Under the power board of a small motor inverter, soldered joints at up to 680 V hang over the earthed metal floor of the box, and that floor must be insulated where the motor's leads come up. The board's underside is 8.5 mm above the floor. Taking the middle of the lead opening as datum, a grommet collar of 16 x 31 mm lies flat on the floor, long side across the box; cast posts limit the free floor to 24 mm toward the front and 21 mm toward the rear, and the side walls leave 70 mm of flat width. The box runs at up to 90 °C, and 3,000 are wanted a year.

A loose strand or a lead cut too long is the risk here, so a thin film on the floor is enough. I use self-adhesive polyester, 0.25 mm thick. It withstands several kilovolts, stands 90 °C and needs no fastenings.

The sheet is 42 mm along the box and 66 mm across. It reaches 23 mm forward and 19 mm rearward of the opening, so it lies flat between the posts and stops short of the rounded corners at the walls. Its own corners have a 2 mm radius, so that they don't lift.

The oval hole is 17 x 32 mm. That leaves 0.5 mm round the grommet's collar, which then sits on metal and not on the film's edge.

It is cut on a steel-rule die, a cheap tool for a flat outline with one hole.

The model, in CadQuery:

```python
"""Insulating sheet. x counts from the front of the box toward the rear, so the middle of the motor's lead opening is at x = 111, y = 0; z = 0 is the floor."""

import cadquery as cq

LEAD_HOLES = [(111, 13, 28), (153.5, 9, 18)]  # place, width and length of the two ovals that the plugs pass: phases and thermistor; brake and encoder
SLEEVE_COLLAR = (1.5, 1)
SHEET_SPAN, SHEET_W, SHEET_R, SHEET_T = (88, 130), 66, 2, 0.25
SHEET_HOLE = (LEAD_HOLES[0][0], *[side + 2 * SLEEVE_COLLAR[0] + 1 for side in LEAD_HOLES[0][1:]])

sheet = (
    cq.Workplane("XY")
    .center(sum(SHEET_SPAN) / 2, 0)
    .rect(SHEET_SPAN[1] - SHEET_SPAN[0], SHEET_W)
    .extrude(SHEET_T)
    .edges("|Z")
    .fillet(SHEET_R)
)
hole = (
    cq.Workplane("XY")
    .center(SHEET_HOLE[0], 0)
    .slot2D(SHEET_HOLE[2], SHEET_HOLE[1], 90)
    .extrude(SHEET_T)
)

result = sheet.cut(hole)
```
